A drone's rotor has two folding blades, each on an upright 8 mm shoulder screw that stands in a hub. This bar ties the screws together above the blades, so that they aren't bent outward. Datum: midway between the screws.
- Screws: at (±40, 0). The hub's bores are H7, within 0.02 of position.
- Each blade pulls outward with 3.7 kN at 3,400 rpm. The hub takes half of it, this part the rest.
- A 16 mm washer lies under the bar at each screw, and a stack of 16 mm disc springs on top. The springs press best at 1.8 high; bar and springs share 5.8 of the shoulder.
- Any bar must fit any hub, for repairs in the field.
- 1,800 a year.

Each end carries 1.85 kN. The springs want 1.8 of the 5.8 mm, which leaves a 4 mm bar. In 6061-T6 the screw then bears with 1,850 / (8 × 4) = 58 MPa.

The bar is 18 mm wide with round ends, so washers and springs lie fully on it. Beside each hole 10 × 4 mm is left, at 46 MPa. A slot of 58 × 7 in the middle saves weight and leaves 44 mm² beside it, no weaker than the section at the holes.

The outline is laser-cut from plate. A laser can't hold the fit, so both holes are then drilled and bored to H7 in one set-up, within 0.02 of position, as the hub's are. That shares the pull between hub and bar and lets any bar go on any hub.

The part in OpenSCAD (millimetres):

```openscad
// Blade bar.

$fn = 96;

eps = 0.01;

PIVOT_X = 40;
PIVOT_D = 8;
BAR_T = 4;
BAR_W = 18;
BAR_SLOT_L = 58;
BAR_SLOT_W = 7;

module slot_overall(length, width) {
    hull()
        for (side = [1, -1])
            translate([side * (length - width) / 2, 0])
                circle(d = width);
}

module bar_flat() {
    difference() {
        slot_overall(2 * PIVOT_X + BAR_W, BAR_W);
        slot_overall(BAR_SLOT_L, BAR_SLOT_W);
    }
}

difference() {
    linear_extrude(BAR_T)
        bar_flat();
    for (side = [1, -1])
        translate([side * PIVOT_X, 0, -eps])
            cylinder(d = PIVOT_D, h = BAR_T + 2 * eps);
}
```
